Last compound gear before the output of a small servo, turning freely on a fixed 1.6 mm steel pin. Datum is its lower end face, z up, in mm.

It is driven by an 8-tooth pinion, module 0.5, shift +0.28, whose axis is 9.0 away; the mesh may use z 6.2 to 9.5. On the opposite side it drives a 23-tooth wheel, module 0.7, shift −0.28, Ø17, 10.85 away, from z 0 to 5.8. Both are 25° gears. Above that wheel stands its shaft, Ø6.7, which must stay clear.

A fixed thrust face lies at z 9.56 and the gear below ends at z −0.06. At stall it passes 0.39 N m: 56 N at the input teeth, 134 N at the output teeth. It is dropped in from above, between gears already in place. Expect grease and some damp. Quantity: 50,000 a year.

The centre distances fix the tooth counts: 9.0 mm at module 0.5 gives 28 teeth, and 10.85 mm at module 0.7 gives 8. The wheel's tip radius of 7.31 mm passes the output shaft by about 0.2 mm.

Tooth load picks the material. The 8-tooth end carries 134 N, about 76 MPa nominal at the root. Acetal bears 65 MPa, damp glass-filled nylon 105. The wheel goes on top, 0.4 mm above the gear it drives, so each mesh gets its full face: 3.3 mm above and 5.8 mm below.

It is injection moulded in one piece, with both toothings in the same mould half so that they run true to each other. A ring-shaped dish, 0.9 mm deep, cores out the upper face, and three gates lie in dimples where their stubs can't scrape.

The 8-tooth end is bevelled by 0.2 mm to find its mesh as the gear drops in. The bore is 1.65 mm for the 1.6 mm pin.

The model, in build123d:

```python
"""Third gear."""

from collections import namedtuple
from math import acos, cos, pi, radians, sin, tan
from build123d import *

BORE_LEAD_IN = 0.15
INNER_R = 0.3
COVER_DRAFT = 2
Mesh = namedtuple("Mesh", "module pinion wheel angle shift addendum")
MESH_3 = Mesh(0.5, 8, 28, 25, 0.28, 0.9)  # 56 N, 72 MPa
MESH_4 = Mesh(0.7, 8, 23, 25, 0.28, 0.9)  # 134 N, 76 MPa
TIP_CLEARANCE, ROOT_RISE = 0.25, 0.4
BACKLASH, TOOTH_BEVEL = 0.04, 0.2  # mm in each mesh: with the bores' play, 1.1 degrees at the output shaft
FACE_1, FACE_2, FACE_3, FACE_4 = 1.0, 1.9, 3.3, 5.8
GEAR_GAP = 0.4
END_PLAY = 0.18  # all that the gears on one pin can float: two wheels never come closer than 0.19
DECK_Z = 19.7
THRUST_H = 0.2
GEAR_1_Z = DECK_Z + THRUST_H + END_PLAY / 3
GEAR_2_Z = GEAR_1_Z + FACE_1 + GEAR_GAP
GEAR_3_Z = OUTPUT_Z = GEAR_2_Z + FACE_2 + GEAR_GAP
WHEEL_3_Z = OUTPUT_Z + FACE_4 + GEAR_GAP
TRAIN_TOP_Z = WHEEL_3_Z + FACE_3
DISH_3 = (2.0, 4.4, 0.9)  # coring of the third gear: radii and depth
GATE_R_3 = 5.4
DIMPLE_D, DIMPLE_DEPTH = 1.5, 0.15  # each gate lies in a dimple, so that its stub can't scrape
GEAR_BORE = 1.65


def level(z, x=0.0):
    return Plane.XY.offset(z).shift_origin((x, 0, z))


def turned(points, x=0.0):
    """A solid of revolution about an upright axis at x, from (radius, z) points."""
    with BuildPart() as solid:
        with BuildSketch(Plane.XZ):
            Polygon(*[(x + r, z) for r, z in points], align=None)
        revolve(axis=Axis((x, 0, 0), (0, 0, 1)))
    return solid.part


def polar(r, angle):
    return r * cos(angle), r * sin(angle)


def tip_radius(mesh, teeth, shift):
    return mesh.module * (teeth / 2 + mesh.addendum + shift)


def pinion_tip(mesh):
    return tip_radius(mesh, mesh.pinion, mesh.shift)


def gear_outline(z, mesh, teeth, shift, first):
    """Involute teeth with fully rounded roots; the first tooth points to `first` degrees."""
    alpha, pitch = radians(mesh.angle), 2 * pi / teeth
    base, tip = mesh.module * teeth / 2 * cos(alpha), tip_radius(mesh, teeth, shift)
    root = tip - (2 * mesh.addendum + TIP_CLEARANCE) * mesh.module
    foot = max(base, root + ROOT_RISE * mesh.module)

    def half_angle(r):
        roll = acos(min(base / r, 1))
        return (pi / 2 + 2 * shift * tan(alpha) - BACKLASH / mesh.module / 2) / teeth + tan(alpha) - alpha - tan(roll) + roll

    radii = [foot + (tip - foot) * f for f in (0, 0.1, 0.35, 0.65, 1)]
    with BuildSketch(level(z)) as plan:
        with BuildLine():
            for k in range(teeth):
                at, half = radians(first) + k * pitch, half_angle(foot)
                for side in (-1, 1):
                    Spline([polar(r, at + side * half_angle(r)) for r in radii])
                ThreePointArc(polar(tip, at - half_angle(tip)), polar(tip, at), polar(tip, at + half_angle(tip)))
                ThreePointArc(polar(foot, at + half), polar(root, at + pitch / 2), polar(foot, at + pitch - half))
        make_face()
    return plan.sketch


def pinion(z, mesh, toward):
    """A mesh's pinion, with a tooth toward its wheel."""
    return gear_outline(z, mesh, mesh.pinion, mesh.shift, toward)


def wheel(z, mesh, toward):
    """A mesh's wheel, with a gap toward its pinion."""
    return gear_outline(z, mesh, mesh.wheel, -mesh.shift, toward + 180 / mesh.wheel)


def dish(inner, outer, depth, z, way):
    """A ring-shaped coring with drafted sides, from z up (way 1) or down (way -1)."""
    lean = depth * tan(radians(COVER_DRAFT))
    solid = turned([(inner, z), (outer, z), (outer - lean, z + way * depth), (inner + lean, z + way * depth)])
    return solid.fillet(INNER_R, solid.edges().group_by(Axis.Z)[-1 if way > 0 else 0])


def tip_bevel(tip, z, way, size=TOOTH_BEVEL):
    """What a lead-in takes off the ends of teeth that face up (way 1) or down (way -1) at z."""
    return turned([(tip - size, z), (tip + size, z), (tip + size, z - 2 * way * size)])


def dimples(radius, z, way, count=3):
    """A dimple for each pin gate, in a face at z that looks up (way 1) or down (way -1)."""
    with BuildPart() as solid:
        with BuildSketch(level(z)):
            with PolarLocations(radius, count):
                Circle(DIMPLE_D / 2)
        extrude(amount=-way * DIMPLE_DEPTH)
    return solid.part


def bore(d, z, depth, x=0.0, lead_in=BORE_LEAD_IN):
    """A hole from z, up (depth > 0) or down, with a lead-in at its mouth."""
    step = lead_in if depth > 0 else -lead_in
    return turned([(0, z), (d / 2 + lead_in, z), (d / 2, z + step), (d / 2, z + depth), (0, z + depth)], x)


wheel_z, height = WHEEL_3_Z - GEAR_3_Z, TRAIN_TOP_Z - GEAR_3_Z
with BuildPart() as gear:
    extrude(pinion(0, MESH_4, 0), wheel_z)
    extrude(wheel(wheel_z, MESH_3, 180), FACE_3)
    add(tip_bevel(pinion_tip(MESH_4), 0, -1), mode=Mode.SUBTRACT)
    add(dish(*DISH_3, height, -1), mode=Mode.SUBTRACT)
    add(dimples(GATE_R_3, height, 1), mode=Mode.SUBTRACT)
    add(bore(GEAR_BORE, 0, height), mode=Mode.SUBTRACT)

result = gear.part
```
